Join a ball nut to the end of a slider that runs inside a slotted aluminium housing. Measure depth from the slider's seat on its guide blocks, toward the slot. The screw's axis is at 29 mm. The nut has a body 36 mm in diameter and 47 mm long, and a 58 mm flange with four M6 holes on a 47 mm circle. The slider's end face has two M5 threads at 7 mm depth, 26 mm above and below the axis. The housing is 84 mm high inside; from 40 mm depth its corners are filled at 45 degrees, and beyond 52 mm only its 64 mm slot is open, as far as a cover strip at 60 mm. The screw pushes and pulls with up to 1,080 N. Six a year.

The pull is off-centre: it acts at 29 mm and the screws sit at 7 mm. If the holder tips about its seat edge, each M5 screw sees 1,080 × 29/7/2 = 2.2 kN, which a tightened M5 carries.

A block of 6061 is milled to 56 × 72 × 47 mm, as long as the nut's body, so that the body is supported over its full length. The 36 mm bore leaves 11 mm of metal toward the seat and 9 mm toward the slot. That last side has to dip into the slot, so its two 47 mm edges, which run along the screw, get 14 mm chamfers; square corners would hit the housing, since 72 mm does not pass a 64 mm slot. The M5 heads are sunk 7 mm, clear of the flange, and leave 40 mm under the head for a long, springy screw. Four M6 threads take the nut.

CAD program (CadQuery, mm):

```python
"""Travel nut holder. The slider's seat is x = 0, and depth runs toward -x; the slider's end face is y = 0."""

import cadquery as cq

PITCH = {3: 0.5, 4: 0.7, 5: 0.8, 6: 1, 8: 1.25, 10: 1.5, 12: 1, 13.16: 1.337, 16: 2}  # 12 is M12x1, 13.16 is G1/4
CLEARANCE = {3: 3.4, 4: 4.5, 5: 5.5, 6: 6.6, 8: 9, 10: 11}
COUNTERBORE = {3: 6, 4: 8, 5: 10, 6: 11, 8: 15}
LEAD_IN = 0.5
GUIDE_H = 30
TRAVEL_NUT = dict(body=36, length=47, flange=58, thick=10, pcd=47, screw=6, bore=20, flats=44)  # SFS2020
MODULE_SEAT = 40
TRAVEL_SCREW_U = -19
SLIDER_BASE = 14
TRAVEL_HOLDER = (56, 72)
TRAVEL_HOLDER_SCREWS = 52
SIDES = (-1, 1)
MODULE_BLOCK_U = MODULE_SEAT - GUIDE_H


def tapped(work, d, depth):
    """Blind threads, with the tap drill three pitches deeper."""
    return work.cboreHole(round(d - PITCH[d], 1), d, depth, depth + 3 * PITCH[d])


def counterbored(work, d, thick, grip):
    """Holes for cap screws that leave grip under the head."""
    return work.cboreHole(CLEARANCE[d], COUNTERBORE[d], thick - grip)


def nut_seat(work, nut):
    work = work.pushPoints([(0, 0)]).cskHole(nut["body"], nut["body"] + 2 * LEAD_IN, 90)
    return tapped(work.polarArray(nut["pcd"] / 2, 45, 360, 4), nut["screw"], 2.5 * nut["screw"])


def make_travel_nut_holder():
    (deep, high), t = TRAVEL_HOLDER, TRAVEL_NUT["length"]
    body = (
        cq.Workplane("XY")
        .box(deep, t, high)
        .translate((-deep / 2, t / 2, 0))
        .edges("|Y and <X")
        .chamfer(14)
    )
    nut_place = cq.Workplane("ZX", origin=(TRAVEL_SCREW_U - MODULE_BLOCK_U, t, 0))
    body = nut_seat(body.copyWorkplane(nut_place), TRAVEL_NUT)
    screw_place = cq.Workplane("ZX", origin=(-SLIDER_BASE / 2, t, 0))
    screws = body.copyWorkplane(screw_place).pushPoints([(s * TRAVEL_HOLDER_SCREWS / 2, 0) for s in SIDES])
    return counterbored(screws, 5, t, 40)


result = make_travel_nut_holder()
```
